Cylinder and mount of a small gripper, 8 bar. Datum: base centre; z toward the jaws, x wide, y thick.
- Piston: 16 mm bore, stop at z 10.5, skirt 1 mm higher; seal sweeps z 15.8–22.5.
- Rod guide, from the jaw end: 16.92 mm barrel, z 29–40.5; flange 18.8 mm, underside z 39.1.
- Head at z 42: 18.92 × 1.5 mm spigot; M2 screws at (±13, ±8.5), 6.2 mm deep; 2.5 mm dowel at x 12.3, 4 mm deep.
- Host base: M3 at y ±7.5, 7 mm sleeve on axis, 3 mm dowel at x 12.
- Host sides: M4 at x ±7.25, z 6, either wide face; 7 mm sleeves behind.
- Two M3 air fittings, one narrow side.
- Two 4 mm sensors, 18 mm long, exchangeable with both ends covered.
- Room: 35 × 25 mm. Yearly: 3,000.

The sensors need two undercut grooves along the whole length, and 3,000 bodies a year justify a profile that has them. I use extruded 6063-T6, 30 × 22 mm, sawn to 42 mm, drilled, bored last and hard anodised.

The bore is blind, which leaves 10.5 mm of solid base for the host's holes. Above it the bore steps from 16 to 17 and then 19 mm, with 30° cones that lead the seals in. The wall beside the 16 mm bore is 3 mm at the wide faces and 2.6 mm at the grooves.

Each air port narrows to a 1 mm drilling. One enters at z 11.2, beside the piston's stop. The other enters at z 28.2, just under the guide and above the piston seal's sweep.

The grooves are 4.2 mm round with 3 mm mouths, so a 4 mm sensor can't fall out. Since both ends are covered, each has a 4.4 mm window, 19 mm long before its round end. One is at the base and one at the jaw end.

The model, in FreeCAD:

```python
"""Body."""

import FreeCAD as App
import Part
from FreeCAD import Vector
from math import radians, sqrt, tan

PIN_PRESS = 0.016  # reamed P7 for an m6 pin
EDGE = 0.3
SEAL_LEAD_ANGLE = 30
DRILL_POINT = 140
PITCH = {2: 0.4, 3: 0.5, 4: 0.7}
THREAD_MOUTH = 0.25
WIDTH = 30
THICKNESS = 22
BODY_H = 42
BEVEL = 0.4
MOUNT_THREAD, MOUNT_X, MOUNT_Z = 4, 7.25, 6  # M4 side mounting
MOUNT_DEPTH = 8  # tapped from both faces
BASE_THREAD, BASE_Y, BASE_DEPTH, BASE_DRILLED = 3, 7.5, 6, 7.5  # M3 base mounting
CENTRING_D, CENTRING_DEPTH = 7, 1.6  # 7 H8 seats of ZBH-7 centring sleeves, one in the base and a pair in the back
CLOCK_D, CLOCK_X, CLOCK_DEPTH, CLOCK_DRILLED = 3, 12, 4, 5  # 3 H7 hole for the ISO 2338 dowel that clocks the base
SENSOR_D, SENSOR_MOUTH, SENSOR_LIP_R = 4.2, 3, 0.4  # C-slots for 4 mm round proximity sensors
SENSOR_X, SENSOR_Y = -12.4, 2.9  # on a narrow side, clear of the mounting holes
WINDOW_W, WINDOW_L = 4.4, 19  # a sensor up to 18 long is laid in here and slid under the lips, its lead out through the mouth
BORE_D, BORE_FLOOR, BORE_TOP = 16, 10.5, 26
SEAT_D, SEAT_LEAD = 17, 0.4  # the guide's seat
REGISTER_D, REGISTER_DEPTH = 19, 3  # takes the guide's flange and the head's spigot
PORT_THREAD, PORT_DEPTH, PORT_DRILLED, THROTTLE_D = 3, 4, 5, 1  # M3 air ports
OPEN_PORT_Z, CLOSE_PORT_Z = 11.2, 28.2
SCREW_THREAD = 2
SCREW_X = 13
SCREW_Y = 8.5
SCREW_DEPTH = 7
SCREW_DRILLED = 8.2
DOWEL_D = 2.5
DOWEL_X = 12.3
DOWEL_DEPTH = 4
DOWEL_DRILLED = 5
REAM_STOCK = 0.2
REGISTER_Z = BODY_H - REGISTER_DEPTH
QUADRANTS = [(1, 1), (-1, 1), (-1, -1), (1, -1)]
SCREW_PLACES = [(i * SCREW_X, j * SCREW_Y) for i, j in QUADRANTS]


def point_length(d):
    """Length of a drill's point."""
    return d / 2 / tan(radians(DRILL_POINT / 2))


def seal_lead(step):
    """Length of the cone that leads a seal over a radial step."""
    return step / tan(radians(SEAL_LEAD_ANGLE))


def turned(points):
    """Solid of revolution about Z from (radius, height) points."""
    corners = [Vector(r, 0, z) for r, z in points]
    face = Part.Face(Part.makePolygon(corners + corners[:1]))
    return face.revolve(Vector(0, 0, 0), Vector(0, 0, 1), 360)


def placed(shape, position, outward):
    """Copy of a hole's room with its mouth at position, facing outward."""
    placement = App.Placement(position, App.Rotation(Vector(0, 0, 1), outward))
    return shape.transformed(placement.toMatrix())


def blind_hole(d, depth, drill_d, drilled, mouth=THREAD_MOUTH):
    """The room of a chamfered hole that is tapped or reamed to d, with its deeper drilling."""
    r, core = d / 2, drill_d / 2
    return turned([(0, 0), (0, -drilled - point_length(drill_d)), (core, -drilled), (core, -depth), (r, -depth), (r, -mouth), (r + mouth, 0)])


def tapped_hole(thread, depth, drilled):
    return blind_hole(thread, depth, thread - PITCH[thread], drilled)


def centring_seat():
    """The room of a centring sleeve's chamfered seat."""
    r = CENTRING_D / 2
    return turned([(0, 0), (0, -CENTRING_DEPTH), (r, -CENTRING_DEPTH), (r, -EDGE), (r + EDGE, 0)])


def footprint():
    """The bevelled outline that body and head share."""
    x, y = WIDTH / 2, THICKNESS / 2
    corners = [
        Vector(x, -y + BEVEL, 0), Vector(x, y - BEVEL, 0),
        Vector(x - BEVEL, y, 0), Vector(-x + BEVEL, y, 0),
        Vector(-x, y - BEVEL, 0), Vector(-x, -y + BEVEL, 0),
        Vector(-x + BEVEL, -y, 0), Vector(x - BEVEL, -y, 0),
    ]
    return Part.Face(Part.makePolygon(corners + corners[:1]))


def sensor_slot(y):
    """The room of a C-slot, open towards -X."""
    r, half = SENSOR_D / 2, SENSOR_MOUTH / 2
    lip_x = SENSOR_X - sqrt(r**2 - half**2)
    outer_x = SENSOR_X - SENSOR_D
    low, high = Vector(lip_x, y - half, 0), Vector(lip_x, y + half, 0)
    outer_low, outer_high = Vector(outer_x, y - half, 0), Vector(outer_x, y + half, 0)
    wire = Part.Wire([
        Part.Arc(low, Vector(SENSOR_X + r, y, 0), high).toShape(),
        Part.LineSegment(high, outer_high).toShape(),
        Part.LineSegment(outer_high, outer_low).toShape(),
        Part.LineSegment(outer_low, low).toShape(),
    ])
    return Part.Face(wire).extrude(Vector(0, 0, BODY_H))


def body_extrusion():
    """The body's extruded profile."""
    section = footprint().extrude(Vector(0, 0, BODY_H))
    for y in (SENSOR_Y, -SENSOR_Y):
        section = section.cut(sensor_slot(y))
    lips = [e for e in section.Edges
            if e.BoundBox.ZLength > BODY_H / 2
            and e.CenterOfMass.x < SENSOR_X
            and abs(e.CenterOfMass.y) < SENSOR_Y + SENSOR_D / 2]
    return section.makeFillet(SENSOR_LIP_R, lips)


def sensor_window(y, z):
    """The room of a sensor window, a slot centred on y and z."""
    r = WINDOW_W / 2
    a = Vector(SENSOR_X, y - r, z - WINDOW_L)
    b = Vector(SENSOR_X, y + r, z - WINDOW_L)
    c = Vector(SENSOR_X, y + r, z + WINDOW_L)
    d = Vector(SENSOR_X, y - r, z + WINDOW_L)
    wire = Part.Wire([
        Part.Arc(a, Vector(SENSOR_X, y, z - WINDOW_L - r), b).toShape(),
        Part.LineSegment(b, c).toShape(),
        Part.Arc(c, Vector(SENSOR_X, y, z + WINDOW_L + r), d).toShape(),
        Part.LineSegment(d, a).toShape(),
    ])
    return Part.Face(wire).extrude(Vector(-SENSOR_D, 0, 0))


bore, seat, register = BORE_D / 2, SEAT_D / 2, REGISTER_D / 2
bevelled = Part.makeBox(WIDTH, THICKNESS, BODY_H, Vector(-WIDTH / 2, -THICKNESS / 2, 0))
bevelled = bevelled.makeChamfer(EDGE, [e for e in bevelled.Edges if e.BoundBox.ZLength < EDGE])
body = body_extrusion().common(bevelled)

# Cylinder bore, guide seat and register, each with its lead-in
body = body.cut(turned([
    (0, BORE_FLOOR), (bore, BORE_FLOOR), (bore, BORE_TOP), (seat, BORE_TOP + seal_lead(seat - bore)),
    (seat, REGISTER_Z - seal_lead(SEAT_LEAD)), (seat + SEAT_LEAD, REGISTER_Z), (register, REGISTER_Z),
    (register, BODY_H - EDGE), (register + EDGE, BODY_H), (0, BODY_H),
]))

# Head screws and dowel
up = Vector(0, 0, 1)
for x, y in SCREW_PLACES:
    body = body.cut(placed(tapped_hole(SCREW_THREAD, SCREW_DEPTH, SCREW_DRILLED), Vector(x, y, BODY_H), up))
dowel_hole = blind_hole(DOWEL_D - PIN_PRESS, DOWEL_DEPTH, DOWEL_D - REAM_STOCK, DOWEL_DRILLED)
body = body.cut(placed(dowel_hole, Vector(DOWEL_X, 0, BODY_H), up))

# Air ports, each with a throttle drilling into its end of the bore
for z in (OPEN_PORT_Z, CLOSE_PORT_Z):
    mouth = Vector(WIDTH / 2, 0, z)
    body = body.cut(placed(tapped_hole(PORT_THREAD, PORT_DEPTH, PORT_DRILLED), mouth, Vector(1, 0, 0)))
    body = body.cut(Part.makeCylinder(THROTTLE_D / 2, WIDTH / 2, mouth, Vector(-1, 0, 0)))

# Sensor windows, away from where each sensor is clamped: at the jaw end for the one that reports closed, at the base for the one that reports open
for y, z in ((SENSOR_Y, BODY_H), (-SENSOR_Y, 0)):
    body = body.cut(sensor_window(y, z))

# Side mounting, located by two sleeves in the back
for side in (1, -1):
    for x in (MOUNT_X, -MOUNT_X):
        mouth, outward = Vector(x, side * THICKNESS / 2, MOUNT_Z), Vector(0, side, 0)
        body = body.cut(placed(tapped_hole(MOUNT_THREAD, MOUNT_DEPTH, THICKNESS), mouth, outward))
        if side == 1:
            body = body.cut(placed(centring_seat(), mouth, outward))

# Base mounting, centred by a sleeve and clocked by a dowel
down = Vector(0, 0, -1)
body = body.cut(placed(centring_seat(), Vector(0, 0, 0), down))
clock_hole = blind_hole(CLOCK_D, CLOCK_DEPTH, CLOCK_D - REAM_STOCK, CLOCK_DRILLED, EDGE)
body = body.cut(placed(clock_hole, Vector(CLOCK_X, 0, 0), down))
for y in (BASE_Y, -BASE_Y):
    body = body.cut(placed(tapped_hole(BASE_THREAD, BASE_DEPTH, BASE_DRILLED), Vector(0, y, 0), down))

result = body.removeSplitter()
Part.show(result)
```
